A breaker of three poles hangs on a 35 x 7.5 mm rail by a fixed hook above. Each pole needs a sliding catch for the lower lip. It must snap on when the breaker is pressed home and be drawn down with a screwdriver from in front.

Positions are (mm behind the lip's front face, mm below the rail's centre).
- Lip: 1 thick, its edge 17.5 below.
- Slide bay: 14.5 wide, 5.5 deep, open behind; the housing ends 43 below.
- Spring: 2.8 across, 9 long in place, 1.5 left of the middle. It stands on a housing post 33.5 below and pushes up with 2.8 N, or 5.7 N when drawn.
- A housing block, from 1.3 to 4.2 behind, from 27.7 to 40.5 below and from the middle to the right wall, must limit the travel to 3.2. From 33.5 down it runs on to 6 left of the middle as the spring's post, bevelled at its end to slip under the spring. Block and post alone keep the catch in the open bay.
- A 2.5 mm rivet at (3.3, 20) joins the three catches.
- Pull on the lip: 34 N a catch.
- 600,000 a year.

The catch slides, takes a pull and meets a screwdriver, so it is moulded in PA6-GF30, stiff and hard-wearing.

Its nose stands 1.2 mm up behind the lip once the wedge below meets the lip's edge. At the end of the 3.2 travel it is clear of that edge by 1.4. Behind the nose a ramp at about 40° to the push lets the lip drive the catch down. In front, a short flat holds the lip, and below it a wedge is pressed against the lip's edge by the spring, which takes up play.

A pocket 3.1 deep and 16 high, open to one side, takes spring, post and block. Its ends meet the block and set the travel. The rivet's hole is 2.8.

Below the housing a tab 8 wide ends in a forward lip with 2.1 mm above it for the blade. Drawing three catches takes 17 N; at the lip's tip that bends the tab's 1.3 mm wall at 17 × 2.85 / 2.25 = 22 MPa. The mould parts across the middle, with draft to both sides.

The model, in FreeCAD:

```python
"""Rail latch. Catch for an EN 60715 rail: a flat behind the lip, then a wedge that the spring drives against its edge.
A screwdriver in any tab draws it down, and a stiff rivet takes the others along.
x runs to the right from the catch's middle, y back from the front face of the rail's lip, z up from the rail's centre: what lies below that is negative."""

import FreeCAD as App
import Part
from FreeCAD import Vector
from math import radians, tan

PITCH = 17.5
WALL = 1.5
SIDE = PITCH / 2
ROOM = SIDE - WALL  # half the width inside
DRAFT = 0.5
TOP = 43
BOTTOM = 46.5  # the rail latches' tabs
BACK = 5.5
HOOK = 15.7  # hook and catch reach in to here
CATCH_TRAVEL = 3.2
CATCH_POCKET = (1.2, -40.5, 4.3, -24.5)
CATCH_POST = -33.5
CATCH_SPRING_X = -1.5
CATCH_TIE, CATCH_TIE_D = (3.3, -20), 2.5


def box(y0, z0, y1, z1):
    return [(y0, z0), (y1, z0), (y1, z1), (y0, z1)]


def inset(corners, distance):
    """Move every side of an outline in the YZ plane inwards."""
    following = corners[1:] + corners[:1]
    if sum(a.cross(b).x for a, b in zip(corners, following)) < 0:  # clockwise
        distance = -distance
    normals = [Vector(1, 0, 0).cross((b - a).normalize()) for a, b in zip(corners, following)]
    moved = []
    for i, corner in enumerate(corners):
        m, n = normals[i - 1], normals[i]
        moved.append(corner + (m + n) * (distance / (1 + m.dot(n))))
    return moved


def pad(points, start, end, draft=0):
    """Feature: an outline of corners (y, z), extruded from start to end."""
    corners = [Vector(0, y, z) for y, z in points]
    wires = []
    for x, outline in (start, corners), (end, inset(corners, abs(end - start) * tan(radians(draft)))):
        wire = Part.makePolygon(outline + outline[:1])
        wires.append(wire.translated(Vector(x, 0, 0)))
    return Part.makeLoft(wires, True, True)


def boss(at, d, start, end):
    """Feature: a round boss or hole."""
    return Part.makeCylinder(d / 2, abs(end - start), Vector(start, *at), Vector(end - start, 0, 0))


side = ROOM - 0.1
y0, z0, y1, z1 = CATCH_POCKET
pads = []
for way in 1, -1:
    pads.append(pad([(0.1, -17.9), (1.05, -16.8), (1.1, -HOOK), (1.8, -HOOK), (BACK, -18.8), (BACK, -TOP), (0.1, -TOP)], 0, way * side, DRAFT))
    pads.append(pad([(BACK, -TOP + 1), (BACK, -BOTTOM), (2, -BOTTOM), (2, 1.4 - BOTTOM), (4.2, 1.4 - BOTTOM), (4.2, -TOP + 1)], 0, way * 4, DRAFT))
latch = pads[0].multiFuse(pads[1:]).removeSplitter()
latch = latch.cut(pad(box(*CATCH_POCKET), side, CATCH_SPRING_X - 1.5, DRAFT))
latch = latch.cut(pad(box(y0, z0, y1, CATCH_POST + CATCH_TRAVEL + 0.3), side, -6.2, DRAFT))
latch = latch.cut(boss(CATCH_TIE, CATCH_TIE_D + 0.3, side, -side))

result = latch.removeSplitter()
Part.show(result)
```
